This part closes the inboard side of a robot's hub motor, turns with the wheel, and holds one of its two bearings. Datum: the hub's mouth face, on the wheel's axis; "in" is toward the motor.

- Hub: bore 114.00 mm, rim 126 mm outside, six M3 threads on a 120 mm circle.
- Tyre: 126 mm inside, reaches 3 mm out past the hub's mouth, round this part, and turns with it.
- Bearing: 35 mm outside, 11 mm wide, from 3 mm in to 8 mm out. Its outer ring turns with this part; its inner ring stands still, slides on the axle and needs a little end float.
- Fixed axle: 15 mm, with a 20 mm collar that starts 3 mm in and stops the bearing's inner ring.
- Magnet ring for the encoder: bore 43.7, outside 50, from the mouth to 3.5 mm in, concentric and turning with this part.
- Fixed sensor board: radius 35 to 50, with a tongue inward to 25.8, starting 2.4 mm in.
- Fixed suspension arm: 13 mm out.
- Bearing load: about 400 N radially. The motor's air gap is only about 0.6 mm.
- Indoor dust and splashes; 6,000 a year.

The air gap decides how this is made. Bearing seat and hub spigot must be concentric, so the cover is die-cast in A380 for its shape, and seat, spigot and flange are then turned in one chucking. Powder coating protects the outside.

The spigot is 113.96 mm across, 0.04 under the hub's bore, and 3 mm long. Inside it is hollowed to a radius of 53 to 54 mm, which clears the sensor board. A 3 mm flange carries six 3.4 mm screw holes.

The bearing seat is 34.98 mm, a light press, because the outer ring turns under the load. It is 11.2 mm deep, so the bearing, pressed home, stops 0.2 mm short of the axle's collar, and its inner ring has that much float along the axle. The boss round it has a wall of 3.6 to 4.5 mm, and its outside locates the magnet ring.

The boss ends 11 mm out, 2 mm short of the arm. Its 16.5 mm hole leaves 0.75 mm round the axle and hides most of the bearing from dust. It does not keep splashes out: water can run in along the axle and would get into an open bearing. The bearing must therefore be bought as a 6202-2RS, with rubber seals on both sides. They lie within the same 15 x 35 x 11 mm, so the seat and the float suit it.

CAD program (CadQuery, mm):

```python
"""Motor cover. The wheel's axis is z, the hub's mouth face lies at z = -19, and +z points in, toward the motor."""

import math
import cadquery as cq

CLEAR = {2.2: 2.4, 3: 3.4, 3.5: 3.9, 4: 4.5, 5: 5.5, 6: 6.6}  # clearance hole for each screw
AXLE_D = 15
HUB_R = 63
HUB_BORE_R = 57
HUB_MOUTH = -19
BEARING = (15, 35, 11)  # 6202-2RS: its rubber seals keep out what runs in along the axle
INNER_BEARING = -27
BOSS_R = 21.5
RELIEF_R = 14.5
BEARING_SEAT = BEARING[1] - 0.02
END_FLOAT = 0.2
COVER_T = 3
COVER_BACK = -30
SPIGOT = 3
MOTOR_SCREW_R = 60


def polar(r, degrees, centre=(0, 0)):
    return centre[0] + r * math.cos(math.radians(degrees)), centre[1] + r * math.sin(math.radians(degrees))


COLLAR_START = INNER_BEARING + BEARING[2]
MOTOR_SCREWS = [polar(MOTOR_SCREW_R, a) for a in range(30, 360, 60)]


def cover_profile(stock=0.0):
    """The motor cover's half section; with stock, as it is cast."""
    lean = 1 if stock else 0
    back, seat, rim, floor = HUB_MOUTH - COVER_T, BEARING_SEAT / 2 - stock, HUB_BORE_R - 0.02 + stock, INNER_BEARING - END_FLOAT
    return [(AXLE_D / 2 + 0.75, COVER_BACK), (BOSS_R - 1, COVER_BACK), (BOSS_R + 0.5, back - 1), (BOSS_R + 2, back), (HUB_R - 0.2, back), (HUB_R - 0.2, HUB_MOUTH + stock),
            (rim, HUB_MOUTH + stock), (rim, HUB_MOUTH + SPIGOT), (HUB_BORE_R - 3, HUB_MOUTH + SPIGOT), (HUB_BORE_R - 4, HUB_MOUTH), (BOSS_R + 0.3, HUB_MOUTH), (BOSS_R, COLLAR_START), (seat, COLLAR_START),
            (seat - 0.4 * lean, floor + stock), (RELIEF_R, floor + stock), (RELIEF_R, floor - 0.6), (AXLE_D / 2 + 0.75, floor - 0.6)]


def make_motor_cover():
    cover = cq.Workplane("XZ").polyline(cover_profile()).close().revolve(360, (0, 0), (0, 1))
    lips = cq.selectors.RadiusNthSelector(0) + cq.selectors.RadiusNthSelector(-1)
    cover = cover.faces(">Z").edges(lips).chamfer(0.4)
    return (
        cover.copyWorkplane(cq.Workplane("XY", origin=(0, 0, HUB_MOUTH)))
        .pushPoints(MOTOR_SCREWS)
        .hole(CLEAR[3])
    )


result = make_motor_cover()
```
